At the passenger end of a wiper frame, one part has to carry a wiper shaft, hold the end of the frame tube and sit on two rubber mounts. Take the shaft's axis at the tube's height as datum, x along the tube. The 12 mm shaft turns in two bushes of 14 mm outside diameter and 15 mm length, between shims at z = -26.5 and 20, with a 12 × 2 O-ring at the wet end, z = -26.5. The tube is 20 mm outside and 17 inside, begins at x = 21.5 and may not twist or pull off. The mounts have 15.8 mm waists and 3.5 mm grooves, starting at z = 0, at (-51, -7) and (7.5, 38). A stalled link pushes the shaft with 2,000 N along the tube, within 7 mm of its axis; another holds back 1,100 N at z = -32. Yearly need: 50,000.

The part combines a bearing sleeve, two ears and a tube joint, so it is die cast in A380 and only the bore is reamed.

The die parts on the tube's axis. The sleeve is therefore 23 mm across there and narrows to 19 mm at both ends, which gives it draft. A counterbore of 15.2 mm squeezes the O-ring by 19 %.

The ears are 3.5 mm thick to fill the mounts' grooves, and each is open on one side through a 13.5 mm gap so that a mount slides in. Ribs 2.5 mm thick tie the ears to the sleeve.

A 16.7 × 38 mm spigot enters the tube, with four pockets for dimples pressed into the tube's wall. A slide cores it to keep the wall even. The link at z = -32 decides the root's stress: 1,100 × 32 / 441 + 900 / 177 = 85 MPa, and a 1.5 mm root radius is enough.

The model, in CadQuery:

```python
"""Far housing."""

import math
import cadquery as cq

ARM_T = 5
LEVER_Z = 43
SHIM_T = 0.5
BORE_D = 14
BORE_LEAD = 1
RING_BORE = 15.2
RING_LEAD = 0.6
RING_ROOM = 2.6
RING_STEP = 0.4  # the counterbore's floor is a drill's cone
SLEEVE_FOOT, SLEEVE_TOP = LEVER_Z + ARM_T + SHIM_T, 95
SLEEVE_D, SLEEVE_END_D = 23, 19
FRAME_Z = 75  # the tube's axis, and the castings' parting
TUBE_D = 20
FAR_SHOULDER = 21.5
SPIGOT_COLLAR_D = 19
FAR_BLEND = (45, 1.5)
SPIGOT_D, SPIGOT_LONG, SPIGOT_CORE_D = 16.7, 38, 9  # it slides into the tube, which the crimping die closes on it
DIMPLES = [(14.5, -1), (26.5, 1)]  # from the tube's end, and the way the tail points
DIMPLE_ANGLE, TOOTH_R = 45, 3
DIMPLE_DEEP, DIMPLE_NOSE, DIMPLE_TAIL, DIMPLE_WALL = 2.3, 3, 9, 1.3  # depth and wall
FLOOR = 3.5
RIB = 2.5
DRAFT = 2
GROMMET_D = 23.5
GROMMET_WAIST = 16
MOUTH = 13.5
END_MOUNT, SIDE_MOUNT = (-51, -7), (7.5, 38)
END_MOUTH = 193
SIDE_MOUTH = 135
END_EAR = [(0, 10, 0), (-51, 6.5, 0.8), (-50, 2, 0), (-46, -15, 0), (-45, -19.5, 0.8), (0, -10, 0)]
SIDE_EAR = [(-8, 4, 0), (-3, 18, 8), (-4.5, 50, 11), (23, 50, 10), (20.5, 4, 0)]
FAR_SLOTS = [((-31.5, -4), 15, 4.5, 98), ((9, 20.5), 15.5, 4, 2)]  # middle, length, width, angle
FAR_PIT, FAR_PIT_D, FAR_PIT_DEEP = (-23, -3), 2.5, 2
FAR_RIBS = [((-4, 7.5), (-34, 6), 13, 4), ((-4, -8.5), (-29, -14), 13, 4), ((-6, 5), (-1.5, 20), 12, 4), ((5, 5), (19, 17), 13, 5),
            ((19.3, 16), (21, 39), 5.5, 5), ((4, 6), (10, 16), 8, 4.5), ((8, 0), (18, 0), 13, 10.5)]  # from, to, and the heights there
FAR_UNDER_RIB = ((19, 9), (19.8, 24), 7, 6)
SLOPE, LEAD_IN, RING_LEAD_IN = (math.tan(math.radians(angle)) for angle in (DRAFT, 20, 30))


def rounded(corners):
    """A sketch through corners (x, y, radius)."""
    area = sum(a[0] * b[1] - a[1] * b[0] for a, b in zip(corners, corners[1:] + corners[:1]))
    points = [corner[:2] for corner in (corners if area > 0 else corners[::-1])]
    sketch = cq.Sketch().polygon(points + points[:1])
    for x, y, radius in corners:
        if radius:
            sketch = sketch.reset().vertices(cq.selectors.NearestToPointSelector((x, y))).fillet(radius)
    return sketch.reset()


def turned(corners):
    """A round solid about z, through corners (r, z) or (r, z, radius)."""
    profile = rounded([(*corner, 0)[:3] for corner in corners])
    return cq.Workplane("XZ").placeSketch(profile).revolve(360, (0, 0, 0), (0, 1, 0))


def rib(start, end, start_high, end_high):
    """A drafted rib on z = 0 with a sloping top."""
    length = math.dist(start, end)
    width = RIB + start_high * SLOPE
    beyond = RIB * (start_high - end_high) / length  # the top's fall over the rounded ends
    side = (
        cq.Workplane("XZ")
        .polyline([(-RIB, 0), (length + RIB, 0), (length + RIB, end_high - beyond), (-RIB, start_high + beyond)])
        .close()
        .extrude(RIB, both=True)
    )
    return (
        cq.Workplane("XY")
        .center(length / 2, 0)
        .slot2D(length + width, width)
        .extrude(start_high + 2, taper=DRAFT)
        .intersect(side)
        .rotate((0, 0, 0), (0, 0, 1), math.degrees(math.atan2(end[1] - start[1], end[0] - start[0])))
        .translate((*start, 0))
    )


def core_pin(d):
    """A drafted hole that is d across at z = 0."""
    return cq.Solid.makeCone(d / 2 - 8 * SLOPE, d / 2 + 8 * SLOPE, 16, cq.Vector(0, 0, -8))


def pivot_sleeve():
    foot, top = SLEEVE_FOOT - FRAME_Z, SLEEVE_TOP - FRAME_Z
    return turned([(0, foot), (SLEEVE_END_D / 2, foot, 0.5), (SLEEVE_D / 2, 0), (SLEEVE_END_D / 2, top, 0.5), (0, top)])


def pivot_bore():
    foot, top, r, gland = SLEEVE_FOOT - FRAME_Z, SLEEVE_TOP - FRAME_Z, BORE_D / 2, RING_BORE / 2
    return turned([(0, foot), (gland + RING_LEAD * RING_LEAD_IN, foot), (gland, foot + RING_LEAD), (gland, foot + RING_ROOM), (r, foot + RING_ROOM + RING_STEP),
                   (r, top - BORE_LEAD), (r + BORE_LEAD * LEAD_IN, top), (0, top)])


def spigot_core(shoulder):
    """The slide that hollows a spigot along x"""
    root, end, r = BORE_D / 2 + FLOOR, shoulder + SPIGOT_LONG, SPIGOT_CORE_D / 2
    core = turned([(0, root), (r - (end - root) * math.tan(math.radians(1.3)), root, 2), (r, end), (r, end + 1), (0, end + 1)])
    return core.rotate((0, 0, 0), (0, 1, 0), 90)


def spigot(shoulder, slope, radius):
    """Collar and spigot along x; the tube's dimples enter its four scoops"""
    r, collar, end = SPIGOT_D / 2, SPIGOT_COLLAR_D / 2, shoulder + SPIGOT_LONG
    root = shoulder - radius * math.tan(math.radians(slope / 2))
    rim = root - (collar - r) / math.tan(math.radians(slope))
    inside = (r - TUBE_D / 2 + DIMPLE_DEEP + DIMPLE_WALL) / (DIMPLE_DEEP + 0.5)  # the share of a dimple's length that stands in the bore
    scoops = (
        cq.Workplane("YZ")
        .polarArray(TUBE_D / 2 + TOOTH_R, 90 - DIMPLE_ANGLE, 2 * DIMPLE_ANGLE, 2)
        .circle(TOOTH_R + DIMPLE_DEEP + DIMPLE_WALL)
        .extrude(DIMPLE_TAIL, both=True)
        .intersect(
            cq.Workplane("XY")
            .rect(inside * (DIMPLE_NOSE + DIMPLE_TAIL) - 0.6, TUBE_D)
            .extrude(TUBE_D / 2, taper=-3)
        )
    )
    part = turned([(0, 4), (collar, 4), (collar, rim), (r, root, radius), (r, end - 3), (r - 1.5, end), (0, end)])
    part = part.rotate((0, 0, 0), (0, 1, 0), 90)
    for at, way in DIMPLES:
        part = part.cut(scoops.translate((shoulder + at + way * inside * (DIMPLE_TAIL - DIMPLE_NOSE) / 2, 0, 0)))
    return part


ears = rounded(END_EAR).face(rounded(SIDE_EAR)).push([END_MOUNT]).circle(GROMMET_D / 2).reset()
# The gaps through which the grommets slide into the ears
for (x, y), angle in ((END_MOUNT, END_MOUTH), (SIDE_MOUNT, SIDE_MOUTH)):
    middle = (x + GROMMET_D / 2 * math.cos(math.radians(angle)), y + GROMMET_D / 2 * math.sin(math.radians(angle)))
    ears = ears.push([middle]).rect(GROMMET_D, MOUTH, angle, mode="s").reset()

housing = cq.Workplane("XY").placeSketch(ears.clean()).extrude(FLOOR, taper=DRAFT)
for row in FAR_RIBS:
    housing = housing.union(rib(*row))
housing = (
    housing.union(rib(*FAR_UNDER_RIB).mirror("XY"))
    .union(pivot_sleeve())
    .union(spigot(FAR_SHOULDER, *FAR_BLEND))
    .cut(spigot_core(FAR_SHOULDER))
)
for at, long, wide, angle in FAR_SLOTS:
    slot = (
        cq.Workplane("XY")
        .placeSketch(cq.Sketch().rect(long, wide).vertices().fillet(1.2).reset())
        .extrude(2 * FLOOR + 2, taper=-DRAFT)
        .rotate((0, 0, 0), (0, 0, 1), angle)
        .translate((*at, 0))
    )
    housing = housing.cut(slot)
for at in (END_MOUNT, SIDE_MOUNT):
    housing = housing.cut(core_pin(GROMMET_WAIST).translate(cq.Vector(*at, 0)))
pit = cq.Solid.makeCone(FAR_PIT_D / 2 - 0.2, FAR_PIT_D / 2, FAR_PIT_DEEP, cq.Vector(*FAR_PIT, FLOOR - FAR_PIT_DEEP))
housing = housing.cut(pit).cut(pivot_bore())

result = housing
```
